- Closes the top of a handheld vacuum's dirt bin down to a lidded opening, and helps to hang the bin on the machine.
- Datum: middle of the bin's rear face, on its upper edge; y forward, z up.
- Polycarbonate bin: half width 43 at the rear, 43.6 at y 25.5, where it steps out to 52, and 46.4 at y 93.4 with 30 mm corners. Its inner face is 1.9 mm in. The joint is permanent and airtight.
- Lid: its foam seal needs a smooth wall 82 x 51 mm, corners 14, y 23.5 to 74.5, from z 0.4 to 4.2. Six feet just outside that wall come to rest at z 5.
- Machine's fingers: below, x ±48 to ±49.5, to y 15.5, top at z −0.1; above, x ±18 to ±30, to y 6.5, underside at z 2.1.
- A 1 mm rubber flap, top at z −17, y 54.5 to 75, must be held down at x −15.
- Room: x ±55 at the rear, narrowing evenly to ±47.5 at the bin's front, and not past that front.
- Full bin 0.4 kg; suction 2,700 Pa. 20,000 a year.

The bin is polycarbonate and the joint must be tight for good, so the collar is moulded in the same plastic and welded on. A tongue, 1.6 mm deep and 1.3 thick, centres it in the bin's mouth with 0.1 mm of play. An ultrasonic weld between two flat faces can't be trusted to be airtight, so a pointed bead runs all round the plate's underside to start the melt, 0.5 mm high and 60° at its tip, over the middle of the bin's 1.9 mm edge. It melts away as the plate comes down: its section of 0.17 mm² makes a film of at most 0.09 mm on that edge, which the play above the plate takes up.

The plate is 2 mm thick and fits between the machine's fingers with 0.1 mm above and below. At the rear it stands out past the bin to x ±53.8, which makes the ears that rest on the lower fingers.

Round the opening a rim rises to z 5. Its inner wall squeezes the lid's seal, a bevel leads the seal in, and its top carries the lid's feet. Suction pulls the lid down with 40 cm² x 2,700 Pa = 10.8 N, which the feet pass to the rim instead of the foam.

A rib 2.4 mm thick hangs 17 mm down to hold the flap. Most of it crosses the opening, so only about 13 mm at its front end joins the plate. That root is the place to watch. A finger that cleans the bin may push the rib's lower edge sideways with 10 N. On a rib 1.8 mm thick that ended at y 81.5, with a root of 6.9 mm, 10 x 17 = 170 N mm on 6.9 x 1.8² / 6 = 3.7 mm³ would bend the root with 46 MPa. The finger comes through the opening, so it may push at the rib's rear end, 22.5 mm behind the middle of that root, and twist it as well: 225 N mm on 0.28 x 6.9 x 1.8² = 6.3 mm³ is 36 MPa of shear. Together that makes √(46² + 3 x 36²) = 77 MPa in a sharp corner, where polycarbonate should see no more than about 30: such a rib could break off.

So the rib runs on to y 87.5, and its extra thickness is on its right side only, for the flap's pins stand close on its left. Bending gives 170 / (12.9 x 2.4² / 6) = 14 MPa, the twist, now 255 N mm, 255 / (0.29 x 12.9 x 2.4²) = 12 MPa, and both together 25 MPa. The root has 1 mm rounds where it meets the plate's underside, and one where the opening's edge crosses the rib; to make room for that one, the rib's top lies 2.2 mm below the plate's underside in the opening. So thick a root may leave a shallow sink in the plate's top, ahead of the rim, where nothing rests.

CAD program (CadQuery, mm):

```python
"""Bin collar. The brief's datum lies at x 0, y 24.5, z 96 in this program."""

from math import atan2, cos, radians, tan
import cadquery as cq


def oblong(x0, x1, y0, y1, r=0):
    """The corners of a rectangle, each with its radius."""
    return [(x0, y0, r), (x1, y0, r), (x1, y1, r), (x0, y1, r)]


THIN = 2  # small housings
DRAFT = 1
CORNER = 1
PORT = (17, 78, 100)  # half width, rear and front of the air inlet under the flap
BIN = [(43, 24.5, 3), (43.6, 50, 0.6), (52, 50, 2), (46.4, 117.9, 30)]
BIN_TOP = 96
RISER_TOP = 78
LID_MOUTH, LID_SEAT = oblong(-41, 41, 48, 99, 14), BIN_TOP + 5  # the collar's opening, and the top of its rim


def slope(angle):
    return tan(radians(angle))


def both(half):
    """A whole outline from its right half."""
    return [*half, *((-p[0], *p[1:]) for p in reversed(half) if p[0])]


def outline(corners, z, grow=0, least=0.3):
    """A closed wire at height z through corners (x, y, radius), grown outward; no round gets smaller than least."""
    spots = [cq.Vector(c[0], c[1], z) for c in corners]
    hand = 1 if sum(a.cross(b).z for a, b in zip(spots, spots[1:] + spots[:1])) > 0 else -1
    bends = []
    for k, c in enumerate(corners):
        a = (spots[k] - spots[k - 1]).normalized()
        b = (spots[(k + 1) % len(spots)] - spots[k]).normalized()
        turn = atan2(a.cross(b).z, a.dot(b))
        out = cq.Vector(a.y + b.y, -a.x - b.x, 0).normalized() * hand
        tip, convex = spots[k] + out * (grow / cos(turn / 2)), 1 if turn * hand > 0 else -1
        r = max(c[2] + convex * grow, least) if len(c) > 2 and c[2] else 0
        leg = r * abs(tan(turn / 2))
        bends.append((tip - a * leg, tip - out * (convex * r * (1 / cos(turn / 2) - 1)), tip + b * leg, r))
    edges = []
    for (start, mid, end, r), following in zip(bends, bends[1:] + bends[:1]):
        if r:
            edges.append(cq.Edge.makeThreePointArc(start, mid, end))
        edges.append(cq.Edge.makeLine(end, following[0]))
    return cq.Wire.assembleEdges(edges)


def pad(corners, z0, z1, grow=0, draft=DRAFT, least=0.3):
    """An extrusion of the outline from z0 to z1 that narrows by the draft on its way."""
    start = outline(corners, z0, grow, least)
    end = outline(corners, z1, grow - abs(z1 - z0) * slope(draft), least)
    return cq.Workplane(obj=cq.Solid.makeLoft([start, end], True))


def rib(a, b, z0, z1, thick=1.5, draft=0.6):
    n = cq.Vector(a[1] - b[1], b[0] - a[0], 0).normalized() * (thick / 2)
    return pad([(a[0] + n.x, a[1] + n.y), (a[0] - n.x, a[1] - n.y), (b[0] - n.x, b[1] - n.y), (b[0] + n.x, b[1] + n.y)], z0, z1, draft=draft)


plan = [(50, 24.5, 2), (53.8, 27, 2), (46.4, 117.9, 30)]

# reaches below the plate, to trim the rib's root to the opening
mouth = pad(LID_MOUTH, BIN_TOP + 6, BIN_TOP - 2.2, 0.2).edges("<Z").fillet(CORNER)

# holds the flap down, and turns the air that comes in past it to the right
flap_rib = rib((1.9 - PORT[0], PORT[1] + 2), (1.9 - PORT[0], PORT[2] + 12), BIN_TOP + 1, RISER_TOP + 1, 2.4)
rib_root = cq.selectors.BoxSelector((-17, PORT[1], BIN_TOP - 0.001), (-13, PORT[2] + 14, BIN_TOP + 0.001))

# tongue in the bin's mouth
tongue = pad(both(BIN), BIN_TOP + 1, BIN_TOP - 1.6, -THIN, least=CORNER).cut(
    pad(both(BIN), BIN_TOP - 2, BIN_TOP + 2, -THIN - 1.3), clean=False
)

# bead that starts the weld, over the middle of the bin's edge
bead = pad(both(BIN), BIN_TOP + 0.5, BIN_TOP - 0.5, -0.35, 30).cut(
    pad(both(BIN), BIN_TOP - 1, BIN_TOP + 0.6, -0.68, 30), clean=False
)

collar = (
    pad(both(plan), BIN_TOP, BIN_TOP + THIN)
    .union(flap_rib, clean=False)
    .edges(rib_root)
    .fillet(CORNER)  # root of the rib
    .union(pad(LID_MOUTH, BIN_TOP + 1, LID_SEAT, 1.9), clean=False)
    .cut(mouth, clean=False)
    .cut(pad(LID_MOUTH, BIN_TOP + 5.1, BIN_TOP + 4, 1, 42), clean=False)
    .union(tongue, clean=False)
    .union(bead, clean=False)
)

result = collar
```
